- Purpose: turns the output shaft of a small servo gear unit, 60 N m peak in both directions.
- Driven by a pinion of module 1.25, 14 teeth, 15 degrees right-hand, profile shift +0.3, on 40 mm centres. Reduction 24:7.
- Datum: the rear end face, which rests on a ring of 27 diameter. The pinion's teeth run from 1 mm behind it to 21 in front.
- Shaft seat: 22.03 diameter, 24 long, ending at a 30 mm shoulder.
- Key: 6 x 6 x 20, from 1 to 21, standing 2.5 proud of the shaft.
- Tooth forces: 2.0 kN tangential, 0.53 kN axial.
- Room: 69 diameter up to 23 in front of the datum, then 38 diameter.
- Oil splash.
- Yearly need: 400.

With 14 teeth on the pinion, 24:7 means 48 here. Unshifted, the pair would stand 40.12 mm apart; a shift of -0.39 on this wheel, against +0.3 on the pinion, brings it to 40. The teeth lean 15 degrees left-hand to match.

The face is 20 mm, so the tooth load is 2,000 / (20 x 1.25) = 80 MPa before form factors. I take 16MnCr5, hobbed and case-hardened, and grind the bore afterwards, because hardening moves it.

Tips at 63.6 mm leave 2.7 mm to the case. A 32 mm hub carries the bore on to the shaft's shoulder, 24 mm from the datum, and fits the narrower opening there. The bore is 22.00 mm, 0.03 under the shaft, for a shrink fit backed by the key. If the key alone carried the peak, its side would see 5,450 N / (14 x 2.5) = 156 MPa. The keyway is broached right through, 2.8 mm deep, and leaves 2.2 mm of hub over it.

CAD program (FreeCAD, mm):

```python
"""Output wheel."""

import math

import FreeCAD as App
import Part
from FreeCAD import Vector

EDGE = 0.5  # chamfer on the bore's two mouths, the ends of the tooth tips and the hub's free end


class Key:  # DIN 6885 A
    def __init__(self, width, length, in_shaft, in_hub):
        self.width = width
        self.length = length
        self.in_shaft = in_shaft
        self.in_hub = in_hub


WHEEL_KEY = Key(6, 20, 3.5, 2.8)


class Gear:
    def __init__(self, module, teeth, helix, shift, width, case):
        self.module = module
        self.teeth = teeth
        self.helix = helix
        self.shift = shift
        self.width = width
        self.case = case


OUTPUT_WHEEL = Gear(1.25, 48, -15, -0.39, 20, 0.25)
PRESSURE_ANGLE = 20
BACKLASH = 0.05
OUTPUT_HUB_D = 32
OUTPUT_WHEEL_BORE = 22
X_OUTPUT_WHEEL = 47
X_COLLAR = 71


def pitch_d(gear):
    return gear.module * gear.teeth / math.cos(math.radians(gear.helix))


def tip_d(gear):
    return round(pitch_d(gear) + 2 * gear.module * (1 + gear.shift), 2)


def twist(gear, length):
    """Degrees by which a tooth winds on over a length."""
    return math.degrees(2 * length * math.tan(math.radians(gear.helix)) / pitch_d(gear))


OUTPUT_WHEEL_STEPS = [(tip_d(OUTPUT_WHEEL), OUTPUT_WHEEL.width), (OUTPUT_HUB_D, X_COLLAR - X_OUTPUT_WHEEL)]


def contour(start, steps, side=1, edge=EDGE):
    """Points (radius, z) along a turned outside (side 1) or bore (side -1), with its outer corners chamfered."""
    radii = [-side * math.inf, *(d / 2 for d, _ in steps), -side * math.inf]
    points = []
    for before, r, after, (_, end) in zip(radii, radii[1:], radii[2:], steps):
        first, last = (min(edge, max(side * (r - other), 0)) for other in (before, after))
        points += [(r - side * first, start), (r, start + first), (r, end - last), (r - side * last, end)]
        start = end
    return [p for p, q in zip(points, [None, *points]) if q is None or math.dist(p, q) > 1e-6]


def half_section(outside, bore):
    """The face between a contour and a bore, to be revolved."""
    points = [Vector(r, 0, z) for r, z in [*outside, *reversed(bore)]]
    return Part.Face(Part.makePolygon([*points, points[0]]))


def hub_keyway(key, d, length):
    return Part.makeBox(d / 2 + key.in_hub, key.width, length, Vector(0, -key.width / 2, 0))


def tooth_gaps(gear, start):
    """The involute gaps of a gear whose first tooth points along +X where the teeth start."""
    m, pitch_r = gear.module, pitch_d(gear) / 2
    normal = math.radians(PRESSURE_ANGLE)
    transverse = math.atan(math.tan(normal) / math.cos(math.radians(gear.helix)))
    base, root, top, round_r = pitch_r * math.cos(transverse), pitch_r - m * (1.25 - gear.shift), tip_d(gear) / 2 + 0.1 * m, 0.3 * m
    half_gap = (math.pi / 2 - 2 * gear.shift * math.tan(normal)) / gear.teeth + BACKLASH / (2 * pitch_r)

    def flank(r, side):
        angle = math.acos(min(base / r, 1))
        half = half_gap + math.tan(angle) - angle - math.tan(transverse) + transverse
        half -= (round_r - math.sqrt(round_r**2 - max(root + round_r - r, 0) ** 2 + 1e-12)) / r
        return Vector(r * math.cos(half), side * r * math.sin(half), 0)

    radii = [root, root + 0.1 * m, *(root + round_r + (top - root - round_r) * k / 6 for k in range(7))]
    flanks = []
    for side in (-1, 1):
        curve = Part.BSplineCurve()
        curve.interpolate([flank(r, side) for r in radii])
        flanks.append(curve.toShape())
    root_arc = Part.Arc(flank(root, -1), Vector(root, 0, 0), flank(root, 1)).toShape()
    top_arc = Part.Arc(flank(top, -1), Vector(top, 0, 0), flank(top, 1)).toShape()
    gap = Part.Wire([flanks[0], top_arc, flanks[1], root_arc])

    run_out = 0.2  # the gap starts and ends clear of the faces
    length = gear.width + 2 * run_out
    spine = Part.Wire([Part.makeLine(Vector(0, 0, 0), Vector(0, 0, length))])
    lead = 360 / abs(twist(gear, length)) * length
    helix = Part.Wire(Part.makeHelix(lead, length, 1, 0, gear.helix < 0).Edges)
    pipe = Part.BRepOffsetAPI.MakePipeShell(spine)
    pipe.setAuxiliarySpine(helix, True, 0)
    pipe.add(gap)
    pipe.build()
    pipe.makeSolid()
    cutter = pipe.shape().translated(Vector(0, 0, start - run_out))
    return [
        cutter.rotated(Vector(0, 0, 0), Vector(0, 0, 1), (k + 0.5) * 360 / gear.teeth - twist(gear, run_out))
        for k in range(gear.teeth)
    ]


gear = OUTPUT_WHEEL
steps = OUTPUT_WHEEL_STEPS
bore = OUTPUT_WHEEL_BORE
key = WHEEL_KEY

length = steps[-1][1]
section = half_section(contour(0, steps), contour(0, [(bore, length)], -1))
# the seam of the turned faces lies in a tooth gap at both ends, so that it splits no tip chamfer
seam = 360 / gear.teeth + twist(gear, gear.width) / 2
section = section.rotated(Vector(0, 0, 0), Vector(0, 0, 1), seam)
wheel = section.revolve(Vector(0, 0, 0), Vector(0, 0, 1), 360)
wheel = wheel.cut(hub_keyway(key, bore, length))
wheel = wheel.cut(tooth_gaps(gear, 0))

result = wheel.removeSplitter()
Part.show(result)
```
